When a racing drone lands nose first on a stone, a kerb or a tussock between its front arms, this part takes the scrape in place of the floor plate's front end. On flat ground the screw heads under the front motors, 14 mm further forward, touch first. The plate's front end is 28 mm wide and stops at y = -38 mm. Two M2 screws come up through it at (±11, -35) into the frame's posts. Their heads are 3.5 mm across and 1.2 mm high, and they must clamp metal to metal so that they stay tight. Elsewhere the aircraft stands on screw heads 2 mm below the plate, on grit, tarmac and wet grass. The yearly need is 400.

The ground lies 2 mm below the plate, so that is all the depth there is. I print a 1.2 mm strip, 28 x 10 mm, with a 2 mm foot round each screw. Each head sits in a 4 mm pocket, 1.2 mm deep, flush with the foot, so the plastic shares the wear.

That leaves a 0.8 mm web under the head. Plastic there would creep and the screw would loosen, so a 3.1 mm hole takes a brass sleeve, 3 mm across, that carries the clamp. The head then overlaps the plastic by only 0.2 mm all round, and a hard scrape may tear the skid off.

PETG, printed solid on its flat upper face, needs no support, because the feet narrow away from that face.

CAD program (CadQuery, mm):

```python
"""Chin skid. Guards the bottom plate's front edge; its two feet surround the screw heads. The ground is z = 0, the plate's underside z = 2."""

import cadquery as cq

BOTTOM_Z = 2
FRONT_POST = (11, -35)
NOSE_Y = -38
NOSE_HALF = 14
CORNER_R = 3
SKID_T, SKID_REAR, SKID_FOOT_D = 1.2, -28, 6.4
SKID_SEAT_D, SKID_SEAT_H = 4, 1.2
LIMITER_HOLE = 3.1


def both_sides(*points):
    return [(side * x, y) for x, y in points for side in (-1, 1)]


posts = cq.Workplane("XY").pushPoints(both_sides(FRONT_POST))
feet = posts.eachpoint(
    cq.Solid.makeCone(SKID_FOOT_D / 2 - 0.5, SKID_FOOT_D / 2, BOTTOM_Z)
)
seats = posts.circle(SKID_SEAT_D / 2).extrude(SKID_SEAT_H)
holes = posts.circle(LIMITER_HOLE / 2).extrude(BOTTOM_Z)

skid = (
    cq.Workplane("XY", origin=(0, (NOSE_Y + SKID_REAR) / 2, BOTTOM_Z))
    .rect(2 * NOSE_HALF, SKID_REAR - NOSE_Y)
    .extrude(-SKID_T)
    .edges("|Z")
    .fillet(CORNER_R - 0.5)
    .union(feet)
    .cut(seats)
    .cut(holes)
)

result = skid
```
